A levelling bracket on a robot's elbow runs on two unlike taper bearings, a 32012 (60 bore) and a 32008 (40 bore). Wanted: the piece between their inner rings, whose length sets a preload of 0.03 mm.

Distances run from the inner face of the larger inner ring toward the smaller:
- smaller inner ring: at 25
- hub bore: 84 mm from 0 to 12, then 62 mm up to the smaller bearing
- shaft: 59 mm at -0.5, narrowing evenly to 42 at 17, then 39.98
- widest shoulder that clears the cages: 66 mm across at the larger bearing and 46 at the smaller

An M12 screw at 90 N m clamps the stack with about 37 kN. The bracket, with its bearings already closed in, is pushed over the shaft, so the piece must wait near the centre by itself. It stands still with the shaft and both inner rings while the hub turns round it, and lies in grease. 300 a year.

Unlike bearings on a tapering shaft ask for a tube that narrows with them. I turn it from C45 and grind both faces, and the fitter chooses its length, nominally 25 mm, for the preload.

Inside, it starts at 60.2, narrows from 1 to 19 mm close round the shaft's cone, and ends at 40.2. The cone never touches the shaft, so only the end faces carry the clamp.

Outside there are three steps. The first 10 mm are 66, to pass inside the larger cage, and the last 4 are 46 for the smaller. Between them the tube is 61.4. That part lies in the 62 bore and keeps the tube within 0.3 mm of the centre until the shaft arrives. From then on the 40.2 bore holds it within 0.11 mm on the shaft, so the hub turns round it with at least 0.19 mm to spare.

The small end is the weakest place. Inside its 0.3 chamfers its face measures 45.4 by 40.8, or 311 mm², and 37 kN press on it with about 120 MPa. C45 bears that.

The model, in CadQuery:

```python
"""Bracket setting tube. The brief's 0, at the larger inner ring, lies at z = 229 here, and z runs toward the smaller one."""

import cadquery as cq

HUB_FACE = 219
T32008_BORE, T32008_WIDTH = 40, 19
T32012_BORE, T32012_WIDTH = 60, 23
ELBOW_SEAL_WIDTH = 10

# The large pivot; heights count from the eye's sealed face
LARGE_SEAL_WIDTH = 8
CAGE, WEB = 3, 1  # cage: the room that each bearing needs behind its cup
SPACER = 2 * CAGE + WEB
INNER = LARGE_SEAL_WIDTH + 1  # back of the first cone
MIDDLE = INNER + T32008_WIDTH  # back of the first cup

BRACKET_BACK = 194
HUB_CONE = BRACKET_BACK + ELBOW_SEAL_WIDTH + 2
HUB_RELIEF = 62
CAGE_ROOM = 12
HUB_CUPS = (HUB_CONE + T32012_WIDTH, HUB_FACE + MIDDLE + SPACER)  # their shoulders
RING_WALLS = 6
GUIDED = 0.6
HUB_NECK = HUB_CUPS[1] - 8
EDGE = 0.3  # chamfer of the square corners

bottom, top = HUB_CUPS
collar_top = bottom + CAGE_ROOM - 2
guide_top = top - 4
collar_r = (T32012_BORE + RING_WALLS) / 2
guide_r = (HUB_RELIEF - GUIDED) / 2
nose_r = (T32008_BORE + RING_WALLS) / 2
large_bore_r = (T32012_BORE + 0.2) / 2
small_bore_r = (T32008_BORE + 0.2) / 2

# One side of the turned outline, as (radius, z)
outline = [
    (large_bore_r + EDGE, bottom),
    (collar_r - EDGE, bottom),
    (collar_r, bottom + EDGE),
    (collar_r, collar_top - EDGE),
    (collar_r - EDGE, collar_top),
    (guide_r, collar_top),
    (guide_r, guide_top - EDGE),
    (guide_r - EDGE, guide_top),
    (nose_r, guide_top),
    (nose_r, top - EDGE),
    (nose_r - EDGE, top),
    (small_bore_r + EDGE, top),
    (small_bore_r, top - EDGE),
    (small_bore_r, HUB_NECK + 2),
    (large_bore_r, bottom + 1),
    (large_bore_r, bottom + EDGE),
]

result = cq.Workplane("XZ").polyline(outline).close().revolve(360, (0, 0, 0), (0, 1, 0))
```
